Garden shops put their own name on the tables they sell, and need a small blank surface for it on the end of one of the top's boards.

- The board's end is end grain, 184 mm wide and 60 mm high, with its upper and lower edges rounded to 4 mm.
- The clear area for the name is at least 40 x 12 mm.
- The wood is treated with copper salts, which eat zinc and aluminium, and it stands in the rain all year.
- People brush past it with hands and clothes, so nothing may catch.
- It must stay on for good without glue, which would let go of wet wood.
- We need 1,000 a year.

Copper salts and rain rule out aluminium and zinc-plated steel, so the plate is stainless steel 304, laser-cut from 0.91 mm sheet and then passivated.

Without glue, it is held by two small pins driven into the end grain. Their 1.8 mm holes are 52 mm apart, and even with pin heads 3.2 mm wide that leaves 48 mm clear for the name. The plate is 60 x 16 mm, which gives the name its height and keeps 3 mm of metal between each hole and the plate's end. It fits easily on the flat part of the board's end.

The corners have a 2 mm radius, and tumbling takes the burr off the laser-cut edges, so that sleeves and fingers don't catch.

CAD program (OpenSCAD, mm):

```openscad
// Name plate.

$fn = 96;

plate_l = 60;
plate_h = 16;
plate_t = 0.91;
plate_r = 2;
pin_pitch = 52;
pin_hole = 1.8;
eps = 0.01;

difference() {
    linear_extrude(plate_t)
        offset(r = plate_r)
            square([plate_l - 2 * plate_r, plate_h - 2 * plate_r], center = true);

    for (x = [-pin_pitch / 2, pin_pitch / 2])
        translate([x, 0, -eps])
            cylinder(d = pin_hole, h = plate_t + 2 * eps);
}
```
